A storage rack is needed on the side of a site machine: a bar that bridges a post and a sloping brace and carries two pegs. It is held by one M8 bolt at each end, 257.9 mm apart. Use the post's bolt as zero. Both supports present flat faces in one plane, and the rack drops 8° toward the brace.

The pegs are 19 mm round steel, welded in square to the rack. On each hangs a fitting of up to 4 kg. Next to the rack, the fitting is a ring of 89 mm diameter centred on the peg. Further out it is a plate that reaches 57 mm to either side of the peg. Neighbouring fittings must not touch each other or the bolt heads.

Allow 200 N per peg, 56 mm out from the rack. It is used outdoors. 600 a year.

The rack is a flat strip of S235, 6 mm thick and 50 mm wide, laser-cut with all its holes in one pass. The bolt holes are 9 mm for M8. The peg holes are 19.4 mm, so a 19 mm peg drops in. With 0.4 mm of play in only 6 mm of plate it can still lean by about 3.5°, so a jig must hold it square while it is welded.

Peg positions follow from the fittings. At 67 and 191 mm, each peg is 67 mm from its nearest bolt. The 44.5 mm radius of the ring then leaves about 15 mm to the bolt head. The pegs are 124 mm apart, and two plates reaching 57 mm each need 114 mm, so they pass with 10 mm to spare.

A peg load of 200 N at 56 mm is only 11 Nm. The end at the brace is cut on a slant that roughly follows it, and all corners are rounded. The pegs are welded in before coating.

The model, in CadQuery:

```python
"""Upper rack."""

from math import cos, radians, sin
import cadquery as cq

PLATE = 6
PIN_D = 19
REAR_X = 85
UPRIGHT_LEAN = 4
BRACE_X = 755
BRACE_LEAN = -52
RACK_W, RACK_SLOPE = 50, 8
UPPER_RACK, UPPER_PEGS = 342, (67, 191)  # place along the upright, pegs along the rack


def polar(r, angle):
    return r * cos(radians(angle)), r * sin(radians(angle))


def rack_span(height):
    """Where a rack that starts so far up the upright meets the brace: along the rack, along the brace."""
    z, x = polar(height, UPRIGHT_LEAN)
    dx, slope, lean = BRACE_X - REAR_X - x, radians(RACK_SLOPE), radians(-BRACE_LEAN)
    return (dx * cos(lean) - z * sin(lean)) / cos(lean + slope), (z * cos(slope) - dx * sin(slope)) / cos(lean + slope)


def corner(x, y):
    """Selects the upright edge at a corner of the plate."""
    return cq.selectors.NearestToPointSelector((x, y, PLATE / 2))


height = UPPER_RACK
pegs = UPPER_PEGS

span = round(rack_span(height)[0], 1)
result = (
    cq.Workplane("XY")
    .polyline([
        (-RACK_W / 2, -RACK_W / 2),
        (span + 38, -RACK_W / 2),
        (span + 2, RACK_W / 2),
        (-RACK_W / 2, RACK_W / 2),
    ])
    .close()
    .extrude(PLATE)
    .edges(corner(-RACK_W / 2, -RACK_W / 2)).fillet(24)
    .edges(corner(span + 38, -RACK_W / 2)).fillet(6)
    .edges(corner(span + 2, RACK_W / 2)).fillet(15)
    .edges(corner(-RACK_W / 2, RACK_W / 2)).fillet(24)
    .faces(">Z").workplane(origin=(0, 0, 0))
    .pushPoints([(0, 0), (span, 0)])
    .hole(9)
    .faces(">Z").workplane(origin=(0, 0, 0))
    .pushPoints([(x, 0) for x in pegs])
    .hole(PIN_D + 0.4)
)
```
